The base is the foot of a 1,200 kg palletizing robot; 400 a year. Heights run from the floor, radii and angles from the turning axis, 0° in front.
- Floor, radius 392: M24 bolts 12° either side of 58, 122, 238 and 302°; 20 mm pins at 0, 122 and 238°.
- Turning drive, face at height 150: spigot 330, twelve M16 threads on a 250 circle from 15°, 10 mm pin at radius 125, 180°.
- Cable tube under that face: flange 142 x 8, bore 98. Leads arrive from the rear, above the base.
- Cover: 10° cone, inner radius 400 at height 105; M5 screws at height 117, at ±24, ±82, ±98 and ±150°.
- Connector box: M8 screws 436 behind the axis, 100 either side, heights 45 and 85.
- Stop arm on the column, heights 306 to 326: to be struck at 0°, radius 272, with 30 kN sideways and 38 kN inward.

Tipping moment: 11 kN m.

The drive needs a stiff, flat seat in the middle, the bolts sit far out, and a stop must stand high above both. One ductile iron sand casting joins all this, and only the seats are milled.

A pedestal, 35 mm thick at its seat, takes the drive, screwed from below, and a deck of about 22 mm with eight ribs underneath leads the tipping moment out to the rim. The floor bolts clamp 45 mm high bosses in pockets that are open to the outside, so a wrench reaches them from the side, under the cover.

The stop is a cast fin. It tapers from 110 x 60 mm at the root to 28 x 34 at the top, because the bending grows downward. At height 240, 30 kN x 76 mm / 30,000 mm³ + 38 kN x 76 mm / 21,400 mm³ = 211 MPa; the iron yields at about 250.

A 120 x 90 mm slot behind the pedestal lets the leads dive under the deck to the centre. Lugs at the rear carry the connector box.

The part in CadQuery (millimetres):

```python
"""Base."""

import math
import cadquery as cq

UP = (0, 0, 1)
REAR = (-1, 0, 0)


def polar(r, angle):
    return (r * math.cos(math.radians(angle)), r * math.sin(math.radians(angle)))


def circle(d, count, first=0):
    return [polar(d / 2, first + 360 * k / count) for k in range(count)]


def at_z(point, z):
    return (point[0], point[1], z)


STOCK = 3  # left on castings for machining
LEAD_IN = 1  # chamfer at seats and spigots
SEAT_PLAY = 0.2  # of large seats whose rings are clamped by their faces
PITCH = {5: 0.8, 8: 1.25}
TAP_DRILL = {5: 4.2, 8: 6.8}
CLEARANCE = {16: 17.5}
DOWEL_D, DOWEL_LENGTH = 10, 24  # ISO 2338
A1_REDUCER_OUT = 330
A1_OUT_SPOTS = circle(250, 12, 15)
A1_DOWEL = (-125, 0)
A1_OUT_Z = 150
BASE_R, BASE_RIM_Z, PEDESTAL_Z, PEDESTAL_UNDER, PEDESTAL_R = 430, 105, 155, 115, 188
BASE_FLARE = [(BASE_R, 28), (424, 68), (408, BASE_RIM_Z)]
BASE_DECK = [(399.8, BASE_RIM_Z), (395.8, 128), (372, 128), (192, 140)]
BASE_UNDERSIDE = [(150, PEDESTAL_UNDER - STOCK), (185, 117), (366, 106), (388, 85), (402, 30), (404, -STOCK)]
BASE_RIBS, BASE_RIB, BASE_RIB_Z = 8, 16, 45
ANCHOR_R, ANCHOR_Z, ANCHOR_POCKETS, ANCHOR_SPREAD = 392, 45, (58, 122, 238, 302), 12  # eight M24 floor bolts
ANCHOR_HOLE, ANCHOR_SEAT = 25, 46  # takes an ISO 7089 washer
POCKET_R, POCKET_WIDTH, FRONT_POCKET_WIDTH, FLOOR_PIN_D = 356, 220, 76, 20
CABLE_SLOT_X, CABLE_SLOT = -300, (120, 90)
BOX_LUG_X, BOX_LUG_Y, BOX_LUG_SCREWS = -436, 100, (45, 85)
FIN_ROWS = [(128, 266, 60, 110), (324, 255, 34, 28)]  # z, x, length, width of the fin that meets the trailing stop
GUARD_BORE = 98
GUARD_FLANGE = 142
GUARD_FLANGE_THICK = 8
SHROUD_R = 400
SHROUD_SLOPE = 10
SHROUD_SCREW_Z = 117
SHROUD_SCREW_ANGLES = (-82, -24, 24, 82, 98, 150, 210, 262)  # the front half's, then the rear half's


def level(z):
    return cq.Workplane("XY", origin=(0, 0, z))


def rounded(length, width, r, at, angle=0):
    """A rectangle with rounded corners, centred at a point."""
    outline = cq.Sketch().rect(length, width).vertices().fillet(r).reset()
    return outline.moved(cq.Location(cq.Vector(*at), cq.Vector(0, 0, 1), angle))


def spun(profile):
    """The solid of revolution of a half section, given as (diameter, z)."""
    return cq.Workplane("XZ").polyline([(d / 2, z) for d, z in profile]).close().revolve(360, (0, 0, 0), (0, 1, 0))


def tube(outer, inner, z0, z1):
    return level(z0).circle(outer / 2).circle(inner / 2).extrude(z1 - z0)


def seat(d, z, depth):
    """The cutter of a bore with a lead-in, down from z."""
    lead = d + 2 * LEAD_IN
    return spun([(0, z + 0.5), (lead, z + 0.5), (lead, z), (d, z - LEAD_IN), (d, z - depth), (0, z - depth)])


def drilled(at, way, d, depth, thread=()):
    """The cutter of a blind hole at a point of a face whose normal is way."""
    over, point = 0.5, d / 2 * math.tan(math.radians(20))
    mouth = [(thread[0], over), (thread[0], -thread[1]), (d, -thread[1])] if thread else [(d, over)]
    cutter = spun([(0, over), *mouth, (d, -depth), (0, -depth - point)])
    return cutter.val().moved(cq.Location(cq.Plane(at, normal=way)))


def tapped(at, way, size, depth):
    return drilled(at, way, TAP_DRILL[size], depth + 3 * PITCH[size], (size, depth))


ANCHORS = [polar(ANCHOR_R, a + k * ANCHOR_SPREAD) for a in ANCHOR_POCKETS for k in (-1, 1)]
FLOOR_PINS = [polar(ANCHOR_R, a) for a in (0, *ANCHOR_POCKETS[1:3])]
BOX_LUG_SPOTS = [(BOX_LUG_X, k * BOX_LUG_Y, z) for k in (-1, 1) for z in BOX_LUG_SCREWS]
SHROUD_SCREW_WAYS = [at_z(polar(math.cos(math.radians(SHROUD_SLOPE)), a), math.sin(math.radians(SHROUD_SLOPE))) for a in SHROUD_SCREW_ANGLES]
SHROUD_SCREW_SPOTS = [at_z(polar(SHROUD_R - (SHROUD_SCREW_Z - BASE_RIM_Z) * math.tan(math.radians(SHROUD_SLOPE)), a), SHROUD_SCREW_Z) for a in SHROUD_SCREW_ANGLES]


def base_casting():
    pockets = [(a, POCKET_WIDTH) for a in ANCHOR_POCKETS] + [(0, FRONT_POCKET_WIDTH)]

    room = (
        cq.Workplane("XZ")
        .polyline([(0, PEDESTAL_UNDER - STOCK), *BASE_UNDERSIDE, (0, -STOCK)])
        .close()
        .revolve(360, (0, 0, 0), (0, 1, 0))
    )
    draft = 2 * 80 * math.tan(math.radians(2))
    rib = (
        level(BASE_RIB_Z)
        .center(290, 0)
        .rect(260, BASE_RIB - 4)
        .workplane(offset=80)
        .rect(260 + draft, BASE_RIB - 4 + draft)
        .loft(ruled=True)
    )
    for k in range(BASE_RIBS):
        room = room.cut(rib.rotate((0, 0, 0), (0, 0, 1), (180 + 360 * k) / BASE_RIBS))
    for angle, width in pockets:  # bosses under the floor bolts
        boss = rounded(120, width + 24, 35, polar(POCKET_R + 48, angle), angle)
        room = room.cut(level(-STOCK - 1).placeSketch(boss).extrude(125, taper=-3))

    base = (
        cq.Workplane("XZ")
        .moveTo(*BASE_FLARE[0])
        .threePointArc(BASE_FLARE[1], BASE_FLARE[2])
        .polyline(
            [*BASE_DECK, (PEDESTAL_R, PEDESTAL_Z + STOCK), (0, PEDESTAL_Z + STOCK), (0, -STOCK), (BASE_R + 1, -STOCK)],
            includeCurrent=True,
        )
        .close()
        .revolve(360, (0, 0, 0), (0, 1, 0))
    )
    for k in (-1, 1):  # lugs for the connector box
        lug = rounded(50, 44, 6, (BOX_LUG_X + 25, k * BOX_LUG_Y))
        base = base.union(level(-STOCK).placeSketch(lug).extrude(BASE_RIM_Z))
    base = base.cut(room)
    for angle, width in pockets:
        pocket = rounded(120, width, 26, polar(POCKET_R + 60, angle), angle)
        base = base.cut(level(ANCHOR_Z + STOCK).placeSketch(pocket).extrude(95, taper=-2))

    guard_core = level(BASE_RIM_Z - 5).circle(GUARD_BORE / 2 + 1).extrude(65, taper=2)
    cable_core = level(BASE_RIM_Z - 5).placeSketch(rounded(*CABLE_SLOT, 30, (CABLE_SLOT_X, 0))).extrude(65, taper=2)
    fin = (
        cq.Workplane("XY")
        .placeSketch(*[rounded(length, width, 10, (x, 0, z)) for z, x, length, width in FIN_ROWS])
        .loft()
    )
    return base.cut(guard_core).cut(cable_core).union(fin)


def make_base():
    base = (
        base_casting()
        .cut(tube(2 * BASE_R + 50, 2 * POCKET_R - 60, -STOCK - 1, 0))
        .cut(tube(290, 210, PEDESTAL_UNDER - STOCK - 1, PEDESTAL_UNDER))
        .cut(tube(2 * PEDESTAL_R + 8, 80, PEDESTAL_Z, PEDESTAL_Z + STOCK + 1))
        .cut(seat(A1_REDUCER_OUT + SEAT_PLAY, PEDESTAL_Z, PEDESTAL_Z - A1_OUT_Z))
        .cut(seat(GUARD_FLANGE, A1_OUT_Z, GUARD_FLANGE_THICK))
        .cut(level(ANCHOR_Z).pushPoints(ANCHORS).circle(ANCHOR_SEAT / 2).extrude(STOCK + 1))
        .cut(level(PEDESTAL_UNDER - 1).pushPoints(A1_OUT_SPOTS).circle(CLEARANCE[16] / 2).extrude(PEDESTAL_Z - PEDESTAL_UNDER))
        .cut(level(-1).pushPoints(ANCHORS).circle(ANCHOR_HOLE / 2).extrude(ANCHOR_Z + STOCK + 1))
        .cut(level(-1).pushPoints(FLOOR_PINS).circle(FLOOR_PIN_D / 2).extrude(ANCHOR_Z + STOCK + 2))
    )
    holes = [
        drilled(at_z(A1_DOWEL, A1_OUT_Z), UP, DOWEL_D, DOWEL_LENGTH / 2 + 1),
        *[tapped(p, REAR, 8, 16) for p in BOX_LUG_SPOTS],
        *[tapped(p, way, 5, 12) for p, way in zip(SHROUD_SCREW_SPOTS, SHROUD_SCREW_WAYS)],
    ]
    for hole in holes:
        base = base.cut(cq.Workplane(obj=hole))
    return base


result = make_base()
```
